In each pad drive of a cleaning robot, a pinion turns on a fixed, hardened 3 mm pin at about 126 rpm, both ways. It drives a gear of 56 teeth, module 0.8, 20° pressure angle and shift -0.42, at 26.4 mm centres; the ratio is 5.6. Heights count from the boss that it runs on. The gear lies at 0.65 to 6.65 mm and takes 107 N at the teeth. A plastic worm wheel, to be pressed onto the pinion, starts at 8.15 mm and may cover it up to 12 mm; it brings in 0.45 N m. Nobody will oil the drive in service. 120,000 pinions a year.

The ratio asks for ten teeth, and so few would be undercut at 20° unless shifted by at least 0.415. I take +0.42, which also suits the gear's -0.42.

The teeth run the whole length of 11.5 mm. The lower part meshes with the gear; the top 3.5 mm serve as a spline for the worm wheel, so no key or separate seat is needed. With one section from end to end, the piece is pressed from steel powder in a single level.

At 107 N the roots see about 70 MPa, hence sintered steel, hardened. Between bore and tooth roots 1.8 mm of metal is left.

Hardening distorts the bore, so it is pressed at 2.85 mm and ground to 3.04 mm afterwards. Oil in the pores then lubricates it on the pin for life. The mean pressure there is only about 4 MPa.

The part in FreeCAD (millimetres):

```python
"""Idler pinion.

Z counts from the window pane here: the boss ends at Z = 22.35, and the pinion is drawn with 0.15 of play above it.
"""

import FreeCAD as App
import Part
from FreeCAD import Vector
from math import acos, cos, hypot, pi, radians, sin, tan

LEAD_IN, LAND = 0.4, 0.15  # chamfer at a seat's mouth, and the flat that ends it in a sintered piece
SPUR_M = 0.8
PINION_TEETH = 10
SHIFT = 0.42
SPUR_ADDENDUM = 0.9
BACKLASH = 0.16
ROOT_FILLET = 0.35
PRESSURE_ANGLE = 20
IDLER_ANGLE = 140
PINION_Z = 22.5
PINION_W = 11.5
PINION_BORE = 3.04


def sintered_bore(d, z0, z1):
    """A bore with a lead-in at each end."""
    bore = Part.makeCylinder(d / 2, z1 - z0, Vector(0, 0, z0))
    mouths = [
        Part.makeCone(d / 2 + LEAD_IN + LAND, d / 2 + LAND, LEAD_IN, Vector(0, 0, z), Vector(0, 0, inward))
        for z, inward in ((z0, 1), (z1, -1))
    ]
    return bore.multiFuse(mouths)


def gear(module, teeth, shift, phase, z0, z1, addendum=SPUR_ADDENDUM):
    """Involute teeth; one of them points at the angle phase."""
    alpha, pitch = radians(PRESSURE_ANGLE), module * teeth / 2
    base, tip, root = pitch * cos(alpha), pitch + module * (addendum + shift), pitch - module * (1.25 - shift)
    start = max(base, root)

    def involute(a):
        return tan(a) - a

    def half(r):
        return ((pi / 2 + 2 * shift * tan(alpha)) / teeth - BACKLASH / 4 / pitch
                + involute(alpha) - involute(acos(min(base / r, 1))))

    def spot(k, r, side):
        a = radians(phase) + 2 * pi * k / teeth + side * half(r)
        return Vector(r * cos(a), r * sin(a), z0)

    edges = []
    for k in range(teeth):
        if start > root:
            edges.append(Part.makeLine(spot(k, root, -1), spot(k, start, -1)))
        edges.append(Part.Arc(*[spot(k, r, -1) for r in (start, (start + tip) / 2, tip)]).toShape())
        edges.append(Part.makeLine(spot(k, tip, -1), spot(k, tip, 1)))
        edges.append(Part.Arc(*[spot(k, r, 1) for r in (tip, (start + tip) / 2, start)]).toShape())
        if start > root:
            edges.append(Part.makeLine(spot(k, start, 1), spot(k, root, 1)))
        edges.append(Part.makeLine(spot(k, root, 1), spot(k + 1, root, -1)))

    body = Part.Face(Part.Wire(edges)).extrude(Vector(0, 0, z1 - z0))
    corners = [
        e for e in body.Edges
        if abs(e.BoundBox.ZLength - (z1 - z0)) < 0.001
        and hypot(e.CenterOfMass.x, e.CenterOfMass.y) < root + 0.001
    ]
    return body.makeFillet(ROOT_FILLET * module, corners)


pinion = gear(SPUR_M, PINION_TEETH, SHIFT, IDLER_ANGLE + 180, PINION_Z, PINION_Z + PINION_W)
pinion = pinion.cut(sintered_bore(PINION_BORE, PINION_Z, PINION_Z + PINION_W))

result = pinion
Part.show(result)
```
